A generator's pull handle slides in this fixed tube under the floor. Datum: machine centre at ground; y rearward, z up; mm. The tube's axis is at z 38.

The handle runs on two sets of glides shaped as flat ovals: a bush, 86 x 32, pushed into the front mouth at y −246, and plates, 85.4 x 31.4, that reach back to y 272 when stowed. A 4.8 tapping screw holds the bush from above at y −235. An 8 mm bolt, sprung downward, locks the handle at y 240 stowed and y −160 drawn out; towing pulls up to 550 N through it. Lifting the front takes 150 N at the hand, at y −713.

Clamps at y −215 and 185 will be made to suit. The floor's tunnel has its roof at z 56, with a 9.5 mm hole over the bush's screw: the screw's head, 9.1 across and 4 high, stands in it and keeps the tube from sliding lengthwise. Behind, the tube must stay within the tyre's circle, radius 69 about (238,69). Wet, muddy use; 50,000 a year.

One constant oval section over half a metre is a job for extrusion. Aluminium 6063-T6 extrudes well and stands mud and water.

The glides fix the bore at 86 x 32 mm. An even 2 mm wall makes the outside 90 x 36, which just reaches the tunnel's roof. The wall is strong enough: lifting gives at most 150 x 553 = 83,000 N mm at the front lock hole, and with a section modulus of about 4,900 mm³ that is 17 MPa. The lock bolt presses on the hole's edge with 550 / (8 x 2) = 34 MPa.

The tube is sawn 520 mm long, from y −246 to 274, so it covers the stowed plates. Its lower rear edge is 61 mm from the axle, 8 mm inside the tyre's circle. Two 8.8 mm holes below, 400 mm apart, give the bolt 0.8 mm of play to drop in. A 3.9 mm hole above takes the bush's screw.

CAD program (OpenSCAD, mm):

```openscad
// Outer tube. Here z 0 is the tube's axis, 38 mm above the ground; x and y are the machine's.

$fn = 96;

TUBE_W = 90;
TUBE_H = 36;
TUBE_WALL = 2;
OUTER_Y = [-246, 274];
PULL = 400;
GLIDE_Y = OUTER_Y[0] + 11;
TAP_CORE = 3.9;
LOCK_Y = 240;
LOCK_D = 8;

LOCK_HOLES = [[0, LOCK_Y], [0, LOCK_Y - PULL]];  // stowed, drawn out

module slot(length, width) {
    hull()
        for (side = [-1, 1])
            translate([side * (length - width) / 2, 0])
                circle(d = width);
}

module tube() {
    translate([0, OUTER_Y[1], 0])
        rotate([90, 0, 0])
            linear_extrude(height = OUTER_Y[1] - OUTER_Y[0])
                difference() {
                    slot(TUBE_W, TUBE_H);
                    slot(TUBE_W - 2 * TUBE_WALL, TUBE_H - 2 * TUBE_WALL);
                }
}

module glide_tap() {
    translate([0, GLIDE_Y, 0])
        cylinder(d = TAP_CORE, h = TUBE_H);
}

module lock_holes() {
    for (p = LOCK_HOLES)
        translate([p[0], p[1], -TUBE_H])
            cylinder(d = LOCK_D + 0.8, h = TUBE_H);
}

difference() {
    tube();
    glide_tap();
    lock_holes();
}
```
